Design the upright that a household robot's upper body rides up and down on. Heights count from the steel deck that it stands on, depths from the rail seat.

- Two size 20 rails, 658 mm long from 309 up, 100 apart, M5 every 60 mm.
- Ball screw 28 ahead of the seat; supports at 198 and 1,002 up, M6 holes 54 apart. A 60 mm servo on a plate hangs below, top at 128 up.
- The carriage is 143 wide; its front plate, 160 wide, runs 64 to 78 ahead in open slots that should be closed behind it.
- Deck brackets hold the sides, 78 from centre, with M8 at 45 and 150 up.
- The front cover screws on 40 ahead, 96 from centre; an electronics tray 90 behind.
- The web also takes the servo's plate (M6, 86 apart at 134 up), a rubber buffer at each rail end (M5, at 299 and 977), two M12 limit switches (at 311 and 841) and the caps at the slots' ends (M4, 84 apart at 265 and 1,059). Cables pass it through 27 mm holes at 37 and 277.
- The sides also take the covers' side rails and the rear cover's stays, and the right one a release battery, all with M4.

The upper body pulls forward with 300 N m and weighs 420 N. The rails must stay straight and parallel. The roof allows 1,080 mm. 200 a year.

One constant section can hold rails, screw, covers and tray, so I extrude it in 6063 and saw it to 1,076 mm. A welded box would have to be straightened before the rails could go on.

A 10 mm web carries the rails. Behind it, two closed cells with 10 mm outer walls run back to the tray, which puts metal far from the web. The section has about 8 million mm⁴, so 300 N m at 0.9 m bends it 300,000 x 900² / (2 x 70,000 x 8,000,000) = 0.2 mm.

As extruded, the web isn't flat enough for rails. It has 1.5 mm of stock, which the router mills off in one pass for both rails and the screw supports. The left rail lies against the edge of that bed, and the other is set from it. In the same set-up a 3 mm pocket makes room for the motor and its plate.

Fins 5 mm thick run forward to 2 mm behind the carriage's front plate and close the slots behind it. The 18 mm that the plate itself runs in stay open. On the left the guide of the energy chain screens the screw and the rails there. On the right its leg ends 10 mm short of the fin, to let the cables out, and a finger can slant past it to the screw, some 70 mm in. That gap needs a guard before the robot runs in a home. Wings at 40 mm take the front cover's screws.

The model, in CadQuery:

```python
"""Spine. The extruded backbone of the lift.

Here z counts from the floor, with the deck at 298; the rail seat lies at x = 53, and forward is -x.
"""

import cadquery as cq

BOTH = (-1, 1)
SKIN = 2
DECK_TOP = 300
DECK_FACE = DECK_TOP - SKIN

RELEASE_BATTERY = ((44, 122), (100, 873))  # on the spine's right wall: the spread of its four screws, and its place
LIFT_TRAVEL = 500
WEB_X, WEB_T, SPINE_BACK, SPINE_HALF, SPINE_TOP = 53, 10, 143, 78, 1374
FRONT_X = 11
NAPE = (239, 1104)
HEEL = (273, 220)
COVER_RAIL_SCREWS = [(57, z) for z in (612, 840, 1070, 1300)]
STAYS_Z = (552, 1082)
STAY_L = 165
STAY_HOLES = (8, 32)
WING_Y, WING_SCREWS_Z = 96, (585, 790, 975, 1160, 1345)
WING_X, WING_T, FIN_T = FRONT_X + SKIN, 5, 5
NOSE_Z = (548, 1372)
GAP_X, FIN_END = (-27, -9), 27  # the slot that the carriage runs in, which turns back round the ends of the spine's fins
CAP_SCREW = (42, 15)
RAIL_Y, RAIL_Z, RAIL_L, RAIL_PITCH, RAIL_HOLES = 50, 607, LIFT_TRAVEL + 158, 60, 11  # size 20 profile rail
BUFFERS_Z = (RAIL_Z - 10, RAIL_Z + RAIL_L + 10)
BED_Y, BED_STOCK = (-RAIL_Y - 10, RAIL_Y + 11), 1.5  # the milled bed of rails and screw; the left rail lies against its edge
CARRIAGE_Z = (606, 752)
LUG_TOP = CARRIAGE_Z[0] + 36
LIMIT_D = 12
LIMITS_Z = (CARRIAGE_Z[0] + 3, LUG_TOP + LIFT_TRAVEL - 3)
FIXED_Z = 496
FLOATING_Z = 1300
SUPPORT_HOLES = 54
MOTOR_Z = 426
MOTOR_PLATE_T, MOTOR_PLATE_SCREWS_Y, MOTOR_PLATE_HALF = 12, (-43, 43), 33
MOTOR_POCKET, MOTOR_POCKET_X = (DECK_FACE - 20, MOTOR_Z + MOTOR_PLATE_T + 8, MOTOR_PLATE_HALF + 2), WEB_X + 3
MOTOR_PORT, WEB_PORT, WEB_PORT_D = (0, 335), (-19, 575), 27
GUSSET_X = 105
GUSSET_WALL = [(s * 22, h) for h in (45, 150) for s in BOTH]  # along x, over the deck
TRAY_SCREWS = [(s * 48, z) for z in (714, 1035, 1186) for s in BOTH]


def corners(spread, at=(0, 0)):
    return [(at[0] + sx * spread[0] / 2, at[1] + sy * spread[1] / 2) for sx in BOTH for sy in BOTH]


def mirrored(half):
    """A half outline with y > 0, closed by its mirror image."""
    return [*half, *((x, -y) for x, y in reversed(half))]


def block(xs, ys, zs):
    return cq.Workplane(origin=(xs[0], ys[0], zs[0])).box(xs[1] - xs[0], ys[1] - ys[0], zs[1] - zs[0], centered=False)


def on_side(points, y, d, depth):
    """Rods at points (x, z), from y along -y."""
    return cq.Workplane("XZ", origin=(0, y, 0)).pushPoints(points).circle(d / 2).extrude(depth)


def on_front(points, x, d, depth):
    """Rods at points (y, z), from x along +x."""
    return cq.Workplane("YZ", origin=(x, 0, 0)).pushPoints(points).circle(d / 2).extrude(depth)


def along(a, b, z):
    """The point at height z on the rear cover's outline from a to b."""
    return cq.Vector(a[0] + (b[0] - a[0]) * (z - a[1]) / (b[1] - a[1]), 0, z)


RAIL_SCREWS_Z = [RAIL_L / 2 + RAIL_PITCH * (k - RAIL_HOLES // 2) for k in range(RAIL_HOLES)]
SUPPORTS = {"Fixed support": (FIXED_Z, 27, (6, 21)), "Floating support": (FLOATING_Z, 20, (10,))}  # foot, height, rows of screws
SUPPORT_SCREWS = [(s * SUPPORT_HOLES / 2, z + up) for z, _, rows in SUPPORTS.values() for up in rows for s in BOTH]
MOTOR_PLATE_SCREWS = [(y, MOTOR_Z + MOTOR_PLATE_T / 2) for y in MOTOR_PLATE_SCREWS_Y]
CAP_SCREWS = [(s * CAP_SCREW[0], z) for z in (NOSE_Z[0] + CAP_SCREW[1], NOSE_Z[1] - CAP_SCREW[1]) for s in BOTH]
FIN_Z = NOSE_Z[0] + FIN_END, NOSE_Z[1] - FIN_END
WING_SCREWS = [(s * WING_Y, z) for z in WING_SCREWS_Z for s in BOTH]
REAR_WAY = cq.Vector(NAPE[1] - HEEL[1], 0, HEEL[0] - NAPE[0]).normalized()
STAY_PLACES = [along(NAPE, HEEL, z) - REAR_WAY * (SKIN + STAY_L) for z in STAYS_Z]
STAY_SCREWS = [(p.x, p.z) for p in (place + REAR_WAY * x for place in STAY_PLACES for x in STAY_HOLES)]
SPINE_SECTION = mirrored([
    (WEB_X - BED_STOCK, SPINE_HALF - FIN_T), (GAP_X[1], SPINE_HALF - FIN_T), (GAP_X[1], SPINE_HALF), (WING_X, SPINE_HALF),
    (WING_X, WING_Y + 8), (WING_X + WING_T, WING_Y + 8), (WING_X + WING_T, SPINE_HALF),
    (SPINE_BACK, SPINE_HALF), (SPINE_BACK, 36), (WEB_X + WEB_T, 36)])
SPINE_CELL = (72, 27, (WEB_X + WEB_T + 36, 54.5))

cells = (
    cq.Workplane("XY", origin=(0, 0, DECK_FACE))
    .pushPoints(mirrored([SPINE_CELL[2]]))
    .box(*SPINE_CELL[:2], SPINE_TOP - DECK_FACE, centered=(True, True, False))
    .edges("|Z").fillet(3)
)
spine = (
    cq.Workplane("XY", origin=(0, 0, DECK_FACE))
    .polyline(SPINE_SECTION).close()
    .extrude(SPINE_TOP - DECK_FACE)
    .edges("|Z").edges(">X").edges(">Y or <Y").fillet(3)
    .edges("|Z").filter(lambda e: abs(e.Center().y) < SPINE_HALF / 2).fillet(2)
    .edges("|Z").filter(lambda e: e.Center().x < WEB_X).fillet(1)
    .cut(cells)
)

for zs in (DECK_FACE, FIN_Z[0]), (FIN_Z[1], SPINE_TOP):
    spine = spine.cut(block((GAP_X[1], WING_X), (-WING_Y, WING_Y), zs))
spine = spine.cut(block((WEB_X - BED_STOCK, WEB_X), BED_Y, (DECK_FACE, SPINE_TOP)))
z0, z1, half = MOTOR_POCKET
spine = spine.cut(block((WEB_X, MOTOR_POCKET_X), (-half, half), (z0, z1)).edges("|X").fillet(7.5))

rails = [(s * RAIL_Y, z) for s in BOTH for z in (*BUFFERS_Z, *(RAIL_Z + up for up in RAIL_SCREWS_Z))]
limits = [(0, z) for z in LIMITS_Z]
for points, d in (rails, 5), (SUPPORT_SCREWS + MOTOR_PLATE_SCREWS, 6), (CAP_SCREWS, 4), (limits, LIMIT_D), ([WEB_PORT, MOTOR_PORT], WEB_PORT_D):
    spine = spine.cut(on_front(points, WEB_X, d, WEB_T))
spine = spine.cut(on_front(WING_SCREWS, WING_X, 4, WING_T))
spine = spine.cut(on_front(TRAY_SCREWS, SPINE_BACK, 4, -8))
spine = spine.cut(on_side(corners(*RELEASE_BATTERY), SPINE_HALF, 4, 10))
gussets = [(GUSSET_X + x, DECK_FACE + z) for x, z in GUSSET_WALL]
for s in BOTH:
    for points, d, depth in (STAY_SCREWS, 4, 10), (COVER_RAIL_SCREWS, 4, 12), (gussets, 8, 10):
        spine = spine.cut(on_side(points, s * SPINE_HALF, d, s * depth))

result = spine
```
